This plate is the underside of a small quadcopter's hub: it clamps four arms from below and takes the pull of the battery. Measured from the craft's centre, the arms lie on the 45° diagonals with roots 12 mm wide, and each is held by M3 screws at 21.57 and 36.57 mm. A 20 mm strap crosses the centre from side to side on top of the plate, and the battery under it pulls with 25 N. M2 screws on a 20 mm square, in the plate above, must be reachable from below with their heads on. The battery lead leaves aft on the centre line and needs a place for a tie about 30 mm back, where screw heads at 35 mm back and 14 mm to each side leave 22 mm between them. It works in wet grass and mud; 400 a year.

I mill it from 2 mm 7075-T6 sheet and anodise it. The outline is an X whose lobes are 12 mm wide, like the arm roots, and run to 42.5 mm, about 4 mm past the edge of the outer screw hole.

The battery asks little. Between screws 30.5 mm apart, 25 N gives 190 N·mm. With an 18 mm window in the hub, 13.9 mm of width is left at the middle, so the stress is about 20 MPa. The window can stay, and so can an 8 x 6 mm one between each pair of screws, which leaves 3 mm of metal on either side.

The M3 holes are 3.2 mm. Four 4.5 mm holes on the 20 mm square pass an M2 head and its key. At the tail a tongue 14 mm wide runs between the screw heads. Its slot, 16 x 4.2 mm, takes the tie and leaves 4.9 mm on each side.

The model, in FreeCAD:

```python
"""Lower plate. An X, with a slotted tongue for the battery lead in the rear bay."""

import math
import FreeCAD as App
import Part
from FreeCAD import Vector

ARM_ANGLE = 45
PLATE_T = 2
M3_CLEAR = 3.2
STACK = 30.5  # large board pattern, M3
SMALL_STACK = 20  # small board pattern, M2
SMALL_STACK_ACCESS_D = 4.5  # passes M2 heads and a key through the lower plate
INNER_R = STACK / math.sqrt(2)
ROOT_PITCH = 15  # between an arm's two screws
LOBE_HALF, LOBE_END, LOBE_R, BAY_R = 6, 42.5, 3, 18
TONGUE_HALF, TONGUE_ROOT_R = 7, 3
TONGUE_TIP = [(45.5, TONGUE_HALF, 1.8), (45.5, 4.1, 1.2), (41.5, 2.5, 3.2)]  # corners as x, y, radius
TONGUE_SLOT_X, TONGUE_SLOT_W, TONGUE_SLOT_R = (20, 36), 4.2, 1.6  # takes the battery lead's tie
HUB_WINDOW_D, LOBE_WINDOW = 18, (8, 6, 2)  # in the lower plate; length, width and corner radius


def rounded(corners):
    """A face through corners given as x, y, radius."""
    points = [Vector(x, y, 0) for x, y, r in corners]
    arcs = []
    for i, p in enumerate(points):
        r = corners[i][2]
        u = (points[i - 1] - p).normalize()
        v = (points[(i + 1) % len(points)] - p).normalize()
        half = u.getAngle(v) / 2
        setback = r / math.tan(half)
        middle = p + (u + v).normalize() * (r / math.sin(half) - r)
        arcs.append((p + u * setback, middle, p + v * setback))
    edges = []
    for i, (start, middle, end) in enumerate(arcs):
        edges.append(Part.Arc(start, middle, end).toShape())
        edges.append(Part.LineSegment(end, arcs[(i + 1) % len(arcs)][0]).toShape())
    return Part.Face(Part.Wire(edges))


def rectangle(x, length, width, radius):
    """Corners of a rectangle centred at x on the X axis."""
    a, b = length / 2, width / 2
    return [(x - a, -b, radius), (x + a, -b, radius), (x + a, b, radius), (x - a, b, radius)]


def other_side(half):
    return [(x, -y, r) for x, y, r in reversed(half)]


def turned(corners, angle):
    c, s = math.cos(math.radians(angle)), math.sin(math.radians(angle))
    return [(x * c - y * s, x * s + y * c, r) for x, y, r in corners]


def cross_corners():
    """The X of the clamp plates, from the rear bay round."""
    lobe = [(LOBE_HALF, -LOBE_HALF, BAY_R), (LOBE_END, -LOBE_HALF, LOBE_R), (LOBE_END, LOBE_HALF, LOBE_R)]
    return [c for k in range(4) for c in turned(lobe, ARM_ANGLE + 90 * k)]


def hole(diameter, x, y):
    return Part.makeCylinder(diameter / 2, PLATE_T, Vector(x, y, 0))


tongue = [*reversed(TONGUE_TIP), (TONGUE_HALF + LOBE_HALF * math.sqrt(2), TONGUE_HALF, TONGUE_ROOT_R)]
up = Vector(0, 0, PLATE_T)
plate = rounded([*tongue, *cross_corners()[1:], *other_side(tongue)]).extrude(up)

slot = rectangle(sum(TONGUE_SLOT_X) / 2, TONGUE_SLOT_X[1] - TONGUE_SLOT_X[0], TONGUE_SLOT_W, TONGUE_SLOT_R)
cuts = [rounded(slot).extrude(up), hole(HUB_WINDOW_D, 0, 0)]
for k in range(4):
    angle = ARM_ANGLE + 90 * k
    window = rectangle(INNER_R + ROOT_PITCH / 2, *LOBE_WINDOW)
    cuts.append(rounded(turned(window, angle)).extrude(up))
    for radius in (INNER_R, INNER_R + ROOT_PITCH):
        cuts.append(hole(M3_CLEAR, radius * math.cos(math.radians(angle)), radius * math.sin(math.radians(angle))))
for x in (-SMALL_STACK / 2, SMALL_STACK / 2):
    for y in (-SMALL_STACK / 2, SMALL_STACK / 2):
        cuts.append(hole(SMALL_STACK_ACCESS_D, x, y))

result = plate.cut(cuts)
Part.show(result)
```
